Two of these bushes keep the tool plate of an air cylinder from turning. Each guides a 5.96 mm ground steel rod that slides 15 mm. The rods stand 18.4 mm from the cylinder's axis, and the plate may turn by ±0.3° at most.

The bush sits in an aluminium cap. Its hole is 10 mm in diameter from z = 0 to the cap's outer face at z = 12.4. Below z = 0 there is a recess, 11.2 mm in diameter and 1.1 mm deep, closed by the barrel's face, which has a 9.2 mm hole for the rod. The bush must not work its way out in either direction.

For its load, take 25 N across the rod, 30.5 mm in front of the cap. It is greased once and runs between 0 and 70 °C. We need 20,000 a year.

Both fits are closer than I would ask of a moulding, so the bush is turned from acetal rod, with bore, seat and flange cut in one chucking. Acetal slides well on ground steel.

The outside is 10.06 mm, a 0.06 mm press fit. That closes the 6.1 mm bore to about 6.04 mm and leaves 0.08 mm on the rod. At 18.4 mm from the axis this is ±0.125° of turn.

An 11 mm flange, 1 mm thick, is trapped in the recess, so the bush stays put even if the press fit relaxes. The nose runs the full 12.4 mm to the cap's face. Over the 13.4 mm in all, the side load gives a peak of about 5.5 MPa, which is modest for acetal; wear is to be tested. A slim lead at the nose starts the press fit.

CAD program (build123d, mm):

```python
"""Guide bush. The flange seats at z = 0; the nose ends flush with the front cap."""

import math
from build123d import *

CAP_T = 13.5
LEAD_IN = 0.3
GUIDE_BUSH_OD = 10
GUIDE_BUSH_PRESS = 0.06  # on the diameter; it closes the bore by as much
GUIDE_BUSH_BORE = 6.1  # before it is pressed in
GUIDE_FLANGE_D, GUIDE_FLANGE_T = 11, 1  # shut in between front cap and barrel
FLANGE_SEAT_DEPTH = 1.1
BUSH_LEAD = 0.5
GUIDE_BUSH_L = CAP_T - FLANGE_SEAT_DEPTH
ON_BASE = (Align.CENTER, Align.CENTER, Align.MIN)
UNDER_TOP = (Align.CENTER, Align.CENTER, Align.MAX)


def tan(degrees):
    return math.tan(math.radians(degrees))


def rims(builder, d, *heights):
    """The round edges of a diameter at these heights."""
    circles = builder.edges().filter_by(GeomType.CIRCLE)
    return [e for e in circles if abs(2 * e.radius - d) < 1e-3 and any(abs(e.arc_center.Z - z) < 1e-3 for z in heights)]


def end_face(builder, index):
    return builder.faces().filter_by(Plane.XY).sort_by(Axis.Z)[index]


with BuildPart() as bush:
    Cylinder((GUIDE_BUSH_OD + GUIDE_BUSH_PRESS) / 2, GUIDE_BUSH_L, align=ON_BASE)
    chamfer(end_face(bush, -1).edges(), BUSH_LEAD * tan(20), BUSH_LEAD, reference=end_face(bush, -1))
    Cylinder(GUIDE_FLANGE_D / 2, GUIDE_FLANGE_T, align=UNDER_TOP)
    Hole(GUIDE_BUSH_BORE / 2)
    chamfer(rims(bush, GUIDE_BUSH_BORE, GUIDE_BUSH_L), LEAD_IN)

result = bush.part
```
